A signal light wraps round each corner of our warehouse robot. This piece closes the opening and spreads the LEDs' light; 6,000 a year.

Datum: a horizontal line from the robot's axis, 40° to the right of straight ahead, 160 mm above the floor. u runs toward the middle of the robot's end, v up.

- The opening is a C, u from -135 to 82, v from -69 to 70. Its arms end at u = 82, 16 to 17 mm high; its back lies beyond u = -76.
- The cover round it is 3.5 mm thick: a round wall of 530 mm radius at 85 mm height, leaning in 3°, running by a 20 mm radius into a flat flank that leans alike and stands 415 mm from the centreline at 56 mm height. A 45° chamfer starts near v = 59.
- The LED board's front face stands 497 mm from the axis, with 2.9 mm tapping screws at (72, ±60) and (-88, 0).

The outside must be flush. Expect knocks from trolleys.

Knocks and even light both point to opal polycarbonate, and a C that follows a round wall, a flank and a chamfer can only sensibly be injection-moulded.

The face takes its outer surface from the cover itself, so it sits flush. The gap round it widens with the draft, from 0.4 mm on the flank to 1 mm in front. It is 3.5 mm thick in front. Behind the cover a flange about 5 mm wide and 2 mm thick runs all round and is bonded to the inside, so no screw shows and a knock from outside is held by the bond. I notch the flange where it crosses the crease of the chamfer, since a formed crease is never sharp inside.

Three posts grow from the back of the face to the board, with 2.4 mm pilot holes for the tapping screws. The board therefore comes with the lens and needs no bracket. All sides carry 0.6° of draft along the corner's line, which is also the mould's opening direction.

The part in CadQuery (millimetres):

```python
"""Right lens."""

import math
import cadquery as cq


def sin(angle):
    return math.sin(math.radians(angle))


def cos(angle):
    return math.cos(math.radians(angle))


def tan(angle):
    return math.tan(math.radians(angle))


def polar(r, angle, about=(0, 0)):
    return about[0] + r * cos(angle), about[1] + r * sin(angle)


WIDTH = 830
WALL = 3.5
LEAN = 3
BLEND = 20
END_R, PANEL_Z = 530, 85  # the end panels' lower edge
CREASE, CREASE_Z = (522.5, 500), 229  # half axes of the 45 degree chamfer at the height of its crease
RIM_R, RIM_Z = 396, 265  # the shell's opening for the turntable
SHOULDER = (6.6, 30)  # slope of the shoulder toward the ends and toward the flanks
TAB_Z = 56
CORNER_A, CORNER_Z = 40, 160  # lights and buttons face this way; their outlines are (along the wall, height above CORNER_Z, corner radius)
LIGHT = [(-82, -69, 5), (135, -67, 22), (130, 62, 16), (-82, 70, 9), (-82, 53, 6), (76, 45, 12), (76, -44, 9), (-82, -53, 5)]
LENS_GAP, LENS_FLANGE, LENS_BACK = 0.3, 5, 5.5
LENS_NOTCH = (-86.6, 61)  # the flange is notched where it crosses the panel's formed crease
LIGHT_BOARD_N = 497
LIGHT_SCREWS = [(-72, -60), (-72, 60), (88, 0)]
MOULD_WALL = 2.5
SKIRT_Z = 42


def facing(angle, r, z):
    """A place on the outside: its Z points outward, its Y up."""
    return cq.Location(cq.Plane((*polar(r, angle), z), (-sin(angle), cos(angle), 0), (cos(angle), sin(angle), 0)))


def rounded(corners):
    """A polygon through (x, y, corner radius)."""
    outline = cq.Face.makeFromWires(cq.Wire.makePolygon([cq.Vector(x, y, 0) for x, y, _ in corners], close=True))
    for x, y, r in corners:
        if r:
            corner = min(outline.Vertices(), key=lambda v: math.hypot(v.X - x, v.Y - y))
            outline = outline.fillet2D(r, [corner])
    return outline.outerWire()


def end_wall(depth):
    """The round body, depth under its surface."""
    low, high = 30 - depth, RIM_Z + 4 - depth
    slope = [(END_R - depth - (z - PANEL_Z) * tan(LEAN), z) for z in (low, high)]
    return cq.Workplane("YZ").polyline([(0, low), *slope, (0, high)]).close().revolve(360, (0, 0, 0), (0, 1, 0))


def skin(depth):
    """The whole body as one solid, depth under its surface: round wall, chamfer, shoulder and two flat flanks."""
    chamfer = cq.Solid.makeLoft(
        [
            cq.Wire.makeEllipse(
                *[r - depth / cos(45) + CREASE_Z - z for r in CREASE],
                cq.Vector(0, 0, z), cq.Vector(0, 0, 1), cq.Vector(1, 0, 0),
            )
            for z in (20, 280)
        ],
        True,
    )

    circle = cq.Wire.makeCircle(1, cq.Vector(0, 0, 0), cq.Vector(0, 0, 1))
    ovals = []
    for z in (20, RIM_Z + 3 - depth):
        a, b = [RIM_R + (RIM_Z - z - depth / cos(s)) / tan(s) for s in SHOULDER]
        ovals.append(circle.transformGeometry(cq.Matrix([[a, 0, 0, 0], [0, b, 0, 0], [0, 0, 1, z]])))
    shoulder = cq.Solid.makeLoft(ovals, True)

    low = WIDTH / 2 - depth + TAB_Z * tan(LEAN)
    high = low - 300 * tan(LEAN)
    flanks = (
        cq.Workplane("YZ")
        .polyline([(-low, 0), (low, 0), (high, 300), (-high, 300)])
        .close()
        .extrude(600, both=True)
    )

    return (
        end_wall(depth)
        .intersect(chamfer)
        .intersect(shoulder)
        .intersect(flanks)
        .faces("%PLANE")
        .filter(lambda f: abs(f.normalAt().y) > 0.9)
        .edges()
        .filter(lambda e: e.Center().z > SKIRT_Z)
        .fillet(BLEND - depth)
    )


def light_outline(grow):
    return rounded(LIGHT).offset2D(grow, "arc")[0]


def drafted(outline, grow, z0, z1, draft):
    """An outline from z0 to z1, grown by grow at z0 and opening toward z1."""
    bottom = outline(grow).translate(cq.Vector(0, 0, z0))
    top = outline(grow + (z1 - z0) * tan(draft)).translate(cq.Vector(0, 0, z1))
    return cq.Workplane(obj=cq.Solid.makeLoft([bottom, top], True))


CORNER = facing(CORNER_A, 0, CORNER_Z)


def corner_skin(depth):
    """The body as seen from the corner, depth under its surface."""
    return cq.Workplane(obj=skin(depth).val().moved(CORNER.inverse))


def lens_prisms():
    """The lens's raised face, its bonding flange, and the hollow behind the face."""
    face = drafted(light_outline, -LENS_GAP, 465, 535, -0.6)
    notch = cq.Solid.makeCone(5.5, 4.6, 70, cq.Vector(*LENS_NOTCH, 465), cq.Vector(0, 0, 1))
    flange = drafted(light_outline, LENS_FLANGE - 0.5, 465, 535, 0.6).cut(cq.Workplane(obj=notch))
    hollow = drafted(light_outline, -LENS_GAP - MOULD_WALL, 465, 535, -0.6)
    return face, flange, hollow


def lens_bosses():
    """Posts for the light board, and their pilot holes."""
    screws = cq.Workplane("XY", origin=(0, 0, LIGHT_BOARD_N)).pushPoints(LIGHT_SCREWS)
    post = cq.Solid.makeCone(3, 3.4, 36)
    pilot = cq.Solid.makeCone(1.2, 1.04, 17)
    posts = screws.eachpoint(lambda loc: post.moved(loc), True, combine=True).intersect(corner_skin(WALL - 0.3))
    pilots = screws.eachpoint(lambda loc: pilot.moved(loc), True, combine=True)
    return posts, pilots


def make_left_lens():
    face, flange, hollow = lens_prisms()
    outer, inner, back = [corner_skin(depth) for depth in (0, WALL, LENS_BACK)]
    posts, pilots = lens_bosses()
    return (
        outer.intersect(face)
        .union(inner.intersect(flange))
        .cut(back)
        .cut(inner.intersect(hollow))
        .union(posts)
        .cut(pilots)
    )


result = make_left_lens().mirror("YZ")
```
